- Joins a 125 mm three-jaw chuck to a dividing head's threaded spindle, and must run true.
- Datum: the spindle's shoulder, 48 mm in diameter; forward is positive.
- Spindle nose: register 38.08 diameter from 0 to 5, thread 1 1/2 inch x 8 from 10 to 25.
- Chuck: recess 95 diameter, 4 deep; three M8 threads on a 108 mm circle, 14 deep. Cap screws M8 x 25, heads 13 diameter and 8 high, go in from the spindle's side.
- Behind: an index plate, 110 diameter, whose front face lies at -1 and turns with the spindle.
- Load: 1,000 N sideways, 85 mm ahead of the chuck's back face, and 20 N m.
- Coolant and chips. 1,500 a year.

Running true is the main demand, and the hub's end, seated on the spindle's shoulder, sets how square the chuck stands. So the hub's end, bore and thread are cut in one chucking, from iron bar. The plate is then screwed home against the shoulder of a true-running nose like the spindle's, and the chuck register and the flat face round it are finished there.

The chuck register is 94.98 mm in diameter and 3.5 mm high. The recess is 4 mm deep, so the chuck seats on the flat face and not on the register's end. The rim is 125 mm, flush with the chuck, and 13 mm thick. An M8 x 25 screw then has 12 mm of thread in the chuck.

A hub 56 mm in diameter and 9 mm long holds the rim forward. The rim's back face stands 10 mm from the index plate, so the 8 mm screw heads clear it by 2 mm. Set straight on the shoulder, the heads would hit the plate.

The bore is 38.1 mm. Its first 5 mm guides on the spindle's register, and the thread beyond takes the nose's 15 mm of thread.

The model, in OpenSCAD:

```openscad
// Backplate.

$fn = 192;

SNUG = 0.02;
EDGE = 0.5;
CLEAR_M8 = 9;  // clearance hole, ISO 273
NOSE_SEAT = 47;
NOSE_D = 38.1;
CHUCK_D = 125;
CHUCK_Y = 69;
REGISTER_D = 95;
REGISTER_H = 3.5;
CHUCK_SCREWS_R = 54;
BACKPLATE_T = 13;
BACKPLATE_HUB_D = 56;

BACK_EDGE = 1.5;  // chamfer on the back rim of the plate
eps = 0.01;

face = CHUCK_Y - NOSE_SEAT;
back = face - BACKPLATE_T;
top = face + REGISTER_H;

// Half section: x is the radius, y is the height
module profile() {
    bore_r = NOSE_D / 2;
    hub_r = BACKPLATE_HUB_D / 2;
    chuck_r = CHUCK_D / 2;
    register_r = (REGISTER_D - SNUG) / 2;

    polygon([
        [bore_r + EDGE, 0],
        [hub_r - EDGE, 0],
        [hub_r, EDGE],
        [hub_r, back],
        [chuck_r - BACK_EDGE, back],
        [chuck_r, back + BACK_EDGE],
        [chuck_r, face - EDGE],
        [chuck_r - EDGE, face],
        [register_r, face],
        [register_r, top - EDGE],
        [register_r - EDGE, top],
        [bore_r, top],
        [bore_r, EDGE]
    ]);
}

module plate() {
    difference() {
        rotate_extrude() profile();

        for (a = [0, 120, 240])
            rotate([0, 0, a])
                translate([CHUCK_SCREWS_R, 0, back - eps])
                    cylinder(d = CLEAR_M8, h = BACKPLATE_T + 2 * eps);
    }
}

plate();
```
